The user sets a thicknesser's table with a crank that plugs onto a leadscrew and is lifted off for other work. This is the upright shaft between leadscrew and crank arm. Heights are from the leadscrew's top end.

- Leadscrew end: Ø9.95, with a Ø3 × 16 mm cross pin centred at −16.5 mm.
- Crank arm: steel, 8 mm thick, 10 mm hole. It stays on the shaft for good, and its underside must be at least +37 mm up, to turn over what lies on the tables.
- A planing table's side stands 9 mm from the axis, up to −3 mm.
- Torque: 5 N m either way.
- It goes on and comes off by hand, without tools.
- 4,000 a year.

A socket over the leadscrew with a slot over its pin needs no screw: the user drops the shaft on and turns. It is turned from 16 mm free-cutting bar and blackened. A 16 mm shaft leaves 1 mm to the table's side and a 3 mm wall round the 10 mm reamed socket.

The socket is 23 mm deep and takes 21 mm of leadscrew, which keeps the crank from wobbling. The weight rests on the pin at the end of the slot, not on the leadscrew's end.

The slot is 3.3 mm wide for easy entry. With 5 N m the pin pushes on each wall with about 5,000 / 13 = 385 N, or 43 MPa.

The shaft's body is 62 mm long and brings the arm to +41 mm. Above it, a 10.04 mm spigot is pressed into the arm. A 3 mm hole crosses it for a pin, so the torque doesn't depend on the press fit alone.

CAD program (CadQuery, mm):

```python
"""Crank shaft. z = 0 is its lower end, 21 mm below the leadscrew's top end."""

import cadquery as cq

PIN_D = 3
CRANK_STEPS = [(16, 62), (10.04, 8)]
CRANK_SOCKET = (10, 23)
CRANK_SLOT = (3.3, 6)
CRANK_T = 8


def stepped(steps, edge=0.5):
    """A shaft from its (diameter, length) steps; both ends are chamfered."""
    body, z = cq.Workplane("XY"), 0
    for d, length in steps:
        body = body.union(cq.Workplane("XY", origin=(0, 0, z)).circle(d / 2).extrude(length))
        z += length
    return body.faces("<Z or >Z").edges("%CIRCLE").chamfer(edge)


def reamed(d, depth):
    """A blind reamed hole down from z = 0, with the drill's run-on."""
    r = d / 2 - 0.1
    return (
        cq.Workplane("XZ")
        .polyline([(0, 0), (d / 2, 0), (d / 2, -depth), (r, -depth), (r, -depth - 1), (0, -depth - 1 - 0.6 * r)])
        .close()
        .revolve(360, (0, 0, 0), (0, 1, 0))
    )


socket = reamed(*CRANK_SOCKET).rotate((0, 0, 0), (0, 1, 0), 180)
slot = cq.Workplane("XY").box(20, *CRANK_SLOT, centered=(True, True, False))
arm_pin = (
    cq.Workplane("XZ", origin=(0, 0, CRANK_STEPS[0][1] + CRANK_T / 2))
    .circle(PIN_D / 2)
    .extrude(10, both=True)
)

shaft = stepped(CRANK_STEPS).cut(socket).cut(slot).cut(arm_pin)

result = shaft
```
